- An omni wheel of a robotic mower has two rows of eight free rollers. This part closes one row from the side, against a carrier that is already designed.
- Datum: the wheel's axis and the row's middle plane, where the carrier's joint face lies.
- Roller pins: 4 mm across and 55 mm long, lying in that plane, tangent to a 72 mm radius, 45° apart. The carrier holds half of each pin's thickness.
- Rollers: up to 32 mm across and 38.4 mm long over nylon cores, which swell when wet.
- A motor drum of 78 mm passes through. Its flange, or the wheel's cover ring, is 9 mm from the datum.
- Four M4 cap screws on a 45 mm radius clamp the stack; on the outer row their heads bear 2.5 mm from the datum. Seen from a knuckle between two rollers they stand 11.25° to one side or the other, depending on the row.
- Ground at 88 mm radius. One roller may take 130 N.
- 200,000 a year.

One part has to serve both rows, either way up. Four screw holes are enough, each 11.25° anticlockwise of its nearest arm, seen from the counterbored side: turned over for the other row, the part brings the same four to the other side of the knuckles. Four more, clockwise of those arms, would let a row be bolted on 22.5° out, in line with the other, and the wheel would then jolt at every gap between rollers. There the part has only the counterbores, as pockets with a closed floor.

It is moulded in PA6-GF30 and parts in the plane of the pins, so the half-round pin seats are formed directly and need no drilling. Eight arms, 4 mm thick, carry half-round knuckles of 14.5 mm diameter. Their corners reach 82.7 mm radius, 5 mm clear of the ground. Each knuckle is mitred to its two rollers and leaves 0.6 mm at each end of a core, room for the nylon to swell. The mitred faces are 7 mm high and would drag in the mould if they stood square to the joint face, so they have 0.5° of draft, which narrows the knuckle away from that face. The 0.6 mm is kept at the joint face and grows by 0.06 mm up to the knuckle's top.

A pin lies 7.7 mm deep in each knuckle. As the wheel turns, the load runs along the roller, and near its end one knuckle takes most of it. Even all 130 N over 4 × 7.7 mm is only 4.2 MPa, little for PA6-GF30. The ring is 9 mm deep, with a 2.5 mm floor under the screw heads. Pockets between the screws and hollows in the knuckles keep the sections thin enough to cool without sinking.

The part in CadQuery (millimetres):

```python
"""Roller clamp."""

import math
import cadquery as cq

DRAFT = 0.8
MITRE_DRAFT = 0.5  # of the knuckles' faces toward the rollers
DRUM_D = 78
BOLT_R = 45
WHEEL_BOLTS = (4, 11.25)
ROLLERS = 8
ROLLER_CIRCLE = 72
ROLLER_LENGTH = 38.4
ROLLER_PLAY = 0.6  # at each end, with room for the nylon core to swell in wet grass
PIN_D, PIN_LENGTH, KNUCKLE_D, KNUCKLE_CIRCLE, ARM_T = 4, 55, 14.5, 74.5, 4
KNUCKLE_HOLLOW = (72, 3.8, 6, 4.2)  # cored from the joint face: radius, width, length, depth
CARRIER_RIM, CARRIER_FLOOR, CLAMP_HUB = 51.4, 2.5, 9


def tan(degrees):
    return math.tan(math.radians(degrees))


def rounded(wide, high, radius):
    return cq.Sketch().rect(wide, high).vertices().fillet(radius)


def spun(solid, count, first=0):
    """Copies of a solid, evenly round Z."""
    return cq.Workplane().newObject(
        [solid.val().rotate(cq.Vector(0, 0, 0), cq.Vector(0, 0, 1), first + 360 * k / count) for k in range(count)]
    )


def roller_pins():
    pin = cq.Workplane("XZ", origin=(ROLLER_CIRCLE, 0, 0)).circle(PIN_D / 2).extrude(PIN_LENGTH / 2 + 0.1, both=True)
    return spun(pin, ROLLERS, 180 / ROLLERS)


def knuckle_hollows():
    x, wide, long, deep = KNUCKLE_HOLLOW
    hollow = cq.Workplane(origin=(x, 0, 0)).placeSketch(rounded(wide, long, 1.4)).extrude(deep, taper=3)
    return spun(hollow, ROLLERS)


def pocket(wide):
    return (
        cq.Workplane(origin=(BOLT_R + 0.1, 0, CARRIER_FLOOR))
        .placeSketch(rounded(6.4, wide, 1.6))
        .extrude(hub + 1 - CARRIER_FLOOR, taper=-0.6)
        .faces("<Z").edges().fillet(1.2)
    )


hub = CLAMP_HUB

end = ROLLER_LENGTH / 2 + ROLLER_PLAY
bar = (
    cq.Workplane("XZ", origin=(KNUCKLE_CIRCLE, 0, 0))
    .moveTo(-KNUCKLE_D / 2, 0)
    .threePointArc((0, KNUCKLE_D / 2), (KNUCKLE_D / 2, 0))
    .close()
    .extrude(end, both=True)
)
tip = end / math.sin(math.pi / ROLLERS)  # where the end planes of two neighbouring rollers meet
far = KNUCKLE_CIRCLE + KNUCKLE_D
spread = (far - tip) * tan(180 / ROLLERS)
mitre = (
    cq.Workplane()
    .polyline([(tip, 0), (far, -spread), (far, spread)])
    .close()
    .extrude(hub, taper=MITRE_DRAFT)  # leans away from the roller, to leave the mould
)
knuckle = bar.intersect(mitre)
side = [
    (CARRIER_RIM - 2, 0),
    (KNUCKLE_CIRCLE, 0),
    (KNUCKLE_CIRCLE, KNUCKLE_D / 2 - 1),
    (CARRIER_RIM + 4, CLAMP_HUB - 0.5),
    (CARRIER_RIM - 2, CLAMP_HUB - 0.5),
]
arm = (
    cq.Workplane(origin=((CARRIER_RIM - 2 + KNUCKLE_CIRCLE) / 2, 0, 0))
    .rect(KNUCKLE_CIRCLE - CARRIER_RIM + 2, ARM_T)
    .extrude(CLAMP_HUB, taper=DRAFT)
    .intersect(cq.Workplane("XZ").polyline(side).close().extrude(3, both=True))
)

bolts, first = WHEEL_BOLTS
# the same four serve either row
holes = cq.Workplane(origin=(0, 0, -1)).polarArray(BOLT_R, first, 360, bolts).circle(4.4 / 2).extrude(hub + 1)
counterbore = (
    cq.Workplane(origin=(BOLT_R, 0, CARRIER_FLOOR))
    .circle(8 / 2)
    .extrude(hub + 1 - CARRIER_FLOOR, taper=-0.6)
)

half = (
    cq.Workplane("XZ")
    .polyline([
        (DRUM_D / 2 + 0.1, 0),
        (CARRIER_RIM, 0),
        (CARRIER_RIM - hub * tan(0.6), hub),
        (DRUM_D / 2 + 0.1 + hub * tan(0.6), hub),
    ])
    .close()
    .revolve(360, (0, 0, 0), (0, 1, 0))
    .union(spun(arm.union(knuckle), ROLLERS))
    .cut(roller_pins())
    .cut(knuckle_hollows())
    .cut(holes)
    .cut(spun(counterbore, bolts, first))
    .cut(spun(counterbore, bolts, -first))  # counterbores only: holes here would let the two rows be bolted up in line
)
for angle, wide in ((0, 5), (27, 10.5), (45, 10.5), (63, 10.5)):
    half = half.cut(spun(pocket(wide), bolts, angle))

result = half
```
